This fitting joins a drone's landing leg to the underside of its hub. Take as datum the point where the leg's axis meets the hub's 2 mm lower plate. The leg runs down and outward, 17° from upright. It is a 16 mm tube whose top end lies 9 mm down the axis; it is reamed to 13.2 mm for 38 mm and has a 3.2 mm fore-and-aft cross hole 24 mm down. The plate offers two 4.5 mm holes on the leg's line, 2 mm outboard and 29.6 mm inboard. Above the inboard one is an M4 thread in an arm block; the other can be reached from above. In a hard landing the ground pushes up with 412 N, 94 mm outboard. Chemicals and mud are normal. Quantity: 400 a year.

The foot stands well outboard, so the landing bends this joint. At the leg's top the moment is 412 N x 91.4 mm = 37.7 N m. A spigot that fills the reamed tube, 13.14 mm in diameter, then sees 169 MPa. 6061 would leave little in hand for a harder knock, so I mill it from 7075 and anodise it.

The spigot is 36 mm long and fits with 0.06 mm of play, so the leg doesn't rattle. The cross hole runs fore and aft, along the neutral axis of this bending, where it costs least.

At the top a flange 5 mm thick reaches inboard to the far screw. That screw holds the joint shut: about the socket's outer edge, 42 mm away, it pulls with some 0.8 kN. The second M4 goes into a blind thread from above. A radius of 8 mm leads from the flange into the body, which is 20 mm wide.

CAD program (CadQuery, mm):

```python
"""Leg socket."""

import math
import cadquery as cq


def sin(angle):
    return math.sin(math.radians(angle))


def cos(angle):
    return math.cos(math.radians(angle))


def tan(angle):
    return math.tan(math.radians(angle))


def turned(x, y, angle, about=(0, 0)):
    """A point of a plane, turned anticlockwise."""
    x, y = x - about[0], y - about[1]
    return about[0] + x * cos(angle) - y * sin(angle), about[1] + x * sin(angle) + y * cos(angle)


PITCH = {2.5: 0.45, 3: 0.5, 4: 0.7, 5: 0.8, 6: 1}
CLEARANCE = {2.5: 2.9, 3: 3.4, 4: 4.5, 5: 5.5}
ARM_Z = 342
SHEET = 2
HUB_GAP = 40
FLOOR_Z = ARM_Z - HUB_GAP / 2
HUB_BOTTOM = FLOOR_Z - SHEET
LEG_X = 115
LEG_SPLAY = 17
TRACK = 380
TIP_D = 25
SKID_Z = TIP_D / 2


def leg_y(z):
    return TRACK / 2 - (z - SKID_Z) * tan(LEG_SPLAY)


LEG_SHOULDER = 9
LEG_BOLT = 24
SPIGOT_LENGTH = 36
SPIGOT_LEAD_IN = 0.6
LEG_SEAT, LEG_PLAY = 13.2, 0.06  # the leg's end is reamed for its spigot
LEG_SOCKET_WIDTH, LEG_FLANGE = 20, 5
SHARED_SCREW_R = LEG_X / cos(30)
LEG_INNER_SCREW, LEG_TOP_SCREW, LEG_TOP_THREAD = SHARED_SCREW_R * sin(30) - leg_y(HUB_BOTTOM), 2, 9.5
CROSS_HOLE = 3.2


def tap_drill_depth(d, depth):
    return depth + 3 * PITCH[d]


def tapped(body, x, y, d, depth):
    """A blind thread, with the tap drill's hole running on beyond it."""
    return (
        body.copyWorkplane(cq.Workplane("XY"))
        .moveTo(x, y).circle(d / 2).cutBlind(-depth)
        .moveTo(x, y).circle((d - PITCH[d]) / 2).cutBlind(-tap_drill_depth(d, depth))
    )


def down_leg(length, out=0):
    """(y, z) of a point beside the leg's axis, from where that meets the hub."""
    return turned(out, -length, LEG_SPLAY)


half, tail = LEG_SOCKET_WIDTH / 2, LEG_INNER_SCREW - 7
along = (0, *down_leg(1))

piece = (
    cq.Workplane("YZ")
    .polyline([
        (tail, 0),
        (tail, -LEG_FLANGE),
        (LEG_INNER_SCREW + 9, -LEG_FLANGE),
        down_leg(LEG_SHOULDER, -half),
        down_leg(LEG_SHOULDER, half),
        (down_leg(LEG_SHOULDER, half)[0], 0),
    ])
    .close()
    .extrude(half, both=True)
    .edges(cq.selectors.NearestToPointSelector((0, LEG_INNER_SCREW + 9, -LEG_FLANGE)))
    .fillet(8)
)

spigot = (
    cq.Workplane(cq.Plane(origin=(0, *down_leg(LEG_SHOULDER)), xDir=(1, 0, 0), normal=along))
    .circle((LEG_SEAT - LEG_PLAY) / 2)
    .extrude(SPIGOT_LENGTH)
    .faces("<Z")
    .edges()
    .chamfer(SPIGOT_LEAD_IN)
)
cross_hole = (
    cq.Workplane("YZ")
    .moveTo(*down_leg(LEG_BOLT))
    .circle(CROSS_HOLE / 2)
    .extrude(half, both=True)
)

piece = (
    piece.union(spigot)
    .cut(cross_hole)
    .copyWorkplane(cq.Workplane("XY"))
    .moveTo(0, LEG_INNER_SCREW)
    .circle(CLEARANCE[4] / 2)
    .cutBlind(-LEG_FLANGE)
)
piece = tapped(piece, 0, LEG_TOP_SCREW, 4, LEG_TOP_THREAD)

result = piece
```
